- Wear face on the end of a moving aluminium block, where it meets a fixed plastic bumper at the end of each stroke.
- Datum: floor of the recess in the block, z 0, outward positive.
- The recess is 10.2 mm wide and 2 mm deep. In its floor is a 6 H7 hole, 7 mm deep, with a 0.5 mm chamfer at its mouth.
- The pad's face must be flush with the block's end at z 2, since it sets the stroke.
- The bumper is a hard polyurethane plug, 10 mm in diameter, and pushes with up to 3.7 kN.
- Five million blows, indoors, with some dust. It must not work loose.
- Demand is 2,000 a year.

Dust between bumper and block would grind into bare aluminium, and the stroke would drift. A small pad of O1 tool steel, turned and then hardened, keeps the face.

Its 10 mm head matches the bumper. The head is 2 mm thick and lies on the recess floor, so the blow goes into the block there and not through the shank. The bearing ring runs from the hole's 7 mm mouth to 10 mm diameter. That is 40 mm², or 93 MPa at 3.7 kN.

The shank only holds the pad. At 6.03 mm it is a press fit in the 6 H7 hole, and at 6 mm long it stops 1 mm short of the bottom. A chamfer leads it in. The 0.5 mm fillet under the head sits in the hole's chamfer, so the hardened piece has no sharp inner corner.

Shank and face are ground after hardening, for the fit and the flush height.

CAD program (FreeCAD, mm):

```python
"""Strike pad. The head lies on the floor of its recess at z = 0."""

import FreeCAD as App
import Part
from FreeCAD import Vector

LEAD_IN = 0.5
PAD_HOLE_D = 6
PAD_D, PAD_T = 10, 2  # flush with the body's end
PAD_SHANK_D, PAD_SHANK_L, PAD_ROOT = PAD_HOLE_D + 0.03, 6, 0.5


def barrel(d, start, end):
    """A cylinder about Z between two heights."""
    return Part.makeCylinder(d / 2, end - start, Vector(0, 0, start))


def rims(part, d):
    """The circular edges of one diameter."""
    return [e for e in part.Edges
            if isinstance(e.Curve, Part.Circle) and abs(e.Curve.Radius - d / 2) < 1e-4]


def height(edge):
    return edge.CenterOfMass.z


pad = barrel(PAD_D, 0, PAD_T).fuse(barrel(PAD_SHANK_D, -PAD_SHANK_L, 0)).removeSplitter()
pad = pad.makeChamfer(LEAD_IN, [min(rims(pad, PAD_SHANK_D), key=height)])
pad = pad.makeFillet(PAD_ROOT, [max(rims(pad, PAD_SHANK_D), key=height)])

result = pad
Part.show(result)
```
